- Swinging arm in a spinning head; it brings a hinged blade to a wire on the spindle axis.
- Datum: spindle axis, in the arm's rear face, blade open; x toward the blade's hinge, z toward the operator.
- Swings up to 5.1° toward −x on a bronze sleeve at (0, −24), whose seat is 8.04 mm across.
- Blade: 5 mm wide, hinged at x 10.5, z 3 on a 4 mm shoulder, 8 mm long, with an M3 end; eye radius 3.5 mm. At rest its edge is at x 2.4 and its front face at z 4.5 needs a seat.
- A fixed guide nose, 6 mm across, enters on the axis from the front to z 3.8.
- Flyweight: lies on the rear face at x −15 to −6, y ±12; M3 screws at (−10.5, ±8).
- Open stop: fixed 13 mm collar at (0, 24), z 4.5 to 6.5.
- Front disc at z 6.5.
- Load: 40 N forward on the edge. Short slugs must escape sideways, along x: at the shortest strip the length stop, 8 mm wide, stands on the axis 0.5 mm behind the rear face.
- 1,000 a year.

One flat arm must locate hinge, blade seat and pivot to each other. I take a 6 mm laser blank of C45, mill seat, window and pivot bore in one holding, then slot and cross-drill the fork. It is blackened.

The fork is 5.2 mm wide, which gives the blade 0.1 mm a side. One cheek is bored 4 mm for the screw's shoulder; the other, 3.9 mm thick, takes the M3 thread, and the shoulder tightens against it.

The blade rests on a lip 1.5 mm thick. With the hinge 8.1 mm from the edge and 4.3 mm from the lip, 40 N becomes 75 N there. At the lip's narrowest, 1.15 mm over a 5.2 mm span, that gives about 115 MPa, which C45 carries easily.

The window is 6.5 mm wide and 8.9 mm long, because at 5.1° the arm travels 2.1 mm past the fixed nose. A 3 mm deep channel across the rear face lets short slugs out. A 5 mm wide finger reaches up to the collar as the open stop.

The model, in OpenSCAD:

```openscad
// Blade carrier. Origin on the spindle in the rear face, with the blade open.

$fn = 96;
eps = 0.01;

EDGE = 0.5;  // broken edges
HEAD_D = 62;
POST_R = 24;
PIVOT = [0, -POST_R];
COLLAR_D = 13;
SLEEVE_SEAT_D = 8;
CARRIER_T = 6;
CARRIER_BACK = 15;  // from the spindle to the flyweight's side
CARRIER_BOSS = 6.5;  // round the pivot
// the fork for the blade: its end, and the outer faces of its cheeks
FORK_END = 14.5;
FORK_PLAIN = 5.5;
FORK_TAPPED = -6.5;
CARRIER_FINGER_W = 5;
CARRIER_FINGER_END = 27;
CARRIER_INSIDE_R = 2.5;
CARRIER_OUTSIDE_R = 1.5;
WINDOW_W = 6.5;
BLADE_W = 5;
BLADE_T = 1.5;
// from the spindle to the edge and to the screw, at rest
BLADE_OPEN = 2.4;
BLADE_SCREW_R = 10.5;
BLADE_SCREW_Z = CARRIER_T / 2;
BLADE_SEAT = BLADE_SCREW_Z + BLADE_T;
BLADE_EYE_R = 3.5;
BLADE_BORE = 4;
FORK_PLAY = 0.1;  // a side
FORK_W = BLADE_W + 2 * FORK_PLAY;
FORK_ROOT = BLADE_SCREW_R - BLADE_EYE_R - 2 * FORK_PLAY;
// where the flyweight lies on the carrier
FLY_SEAT_W = 24;
FLY_SEAT_T = 9;
FLY_SCREW_SPAN = 16;
FLY_SCREWS = [for (s = [-1, 1]) [FLY_SEAT_T / 2 - CARRIER_BACK, s * FLY_SCREW_SPAN / 2]];

finger = -COLLAR_D / 2;

// The room of a reamed or bored seat under z = 0, with its lead-in.
module seat(d, depth, mouth) {
    rotate_extrude()
        polygon([
            [0, eps], [0, -depth], [d / 2, -depth], [d / 2, -mouth],
            [d / 2 + mouth, 0], [d / 2 + mouth, eps]
        ]);
}

module outline() {
    offset(r = -CARRIER_INSIDE_R) offset(delta = CARRIER_INSIDE_R)
        offset(r = CARRIER_OUTSIDE_R) offset(delta = -CARRIER_OUTSIDE_R)
            union() {
                polygon([
                    [CARRIER_BOSS, -POST_R],
                    [CARRIER_BOSS, FORK_TAPPED],
                    [FORK_END, FORK_TAPPED],
                    [FORK_END, FORK_PLAIN],
                    [CARRIER_BOSS, FORK_PLAIN],
                    [finger, FLY_SEAT_W / 2],
                    [finger, CARRIER_FINGER_END],
                    [finger - CARRIER_FINGER_W, CARRIER_FINGER_END],
                    [-CARRIER_BACK, FLY_SEAT_W / 2],
                    [-CARRIER_BACK, -FLY_SEAT_W / 2],
                    [-CARRIER_BOSS, CARRIER_BOSS - POST_R],
                    [-CARRIER_BOSS, -POST_R]
                ]);
                translate(PIVOT) circle(CARRIER_BOSS);
            }
}

module carrier() {
    difference() {
        linear_extrude(CARRIER_T) outline();

        // the fork's gap
        translate([FORK_ROOT, -FORK_W / 2, -eps])
            cube([FORK_END, FORK_W, CARRIER_T + 2 * eps]);

        // runs through, to let short slugs out
        translate([-HEAD_D / 2, -FORK_W / 2, -eps])
            cube([HEAD_D, FORK_W, BLADE_SCREW_Z + eps]);

        // the blade's seat
        translate([0, -FORK_W / 2, -eps])
            cube([HEAD_D, FORK_W, BLADE_SEAT + eps]);

        // window for the guide's nose
        translate([0, 0, -eps])
            linear_extrude(CARRIER_T + 2 * eps)
                hull()
                    for (x = [0, BLADE_OPEN])
                        translate([x, 0]) circle(d = WINDOW_W);

        // 8 H7
        translate(PIVOT)
            rotate([180, 0, 0])
                seat(SLEEVE_SEAT_D, CARRIER_T + eps, EDGE);

        for (p = FLY_SCREWS)
            translate([p[0], p[1], -eps])
                cylinder(h = CARRIER_T + 2 * eps, r = 3 / 2);

        // 4 H7 in one cheek, M3 in the other
        translate([BLADE_SCREW_R, FORK_PLAIN, BLADE_SCREW_Z])
            rotate([90, 0, 0]) {
                translate([0, 0, -eps])
                    cylinder(h = FORK_PLAIN + eps, d = BLADE_BORE);
                cylinder(h = FORK_PLAIN - FORK_TAPPED + 1, r = 3 / 2);
            }
    }
}

carrier();
```
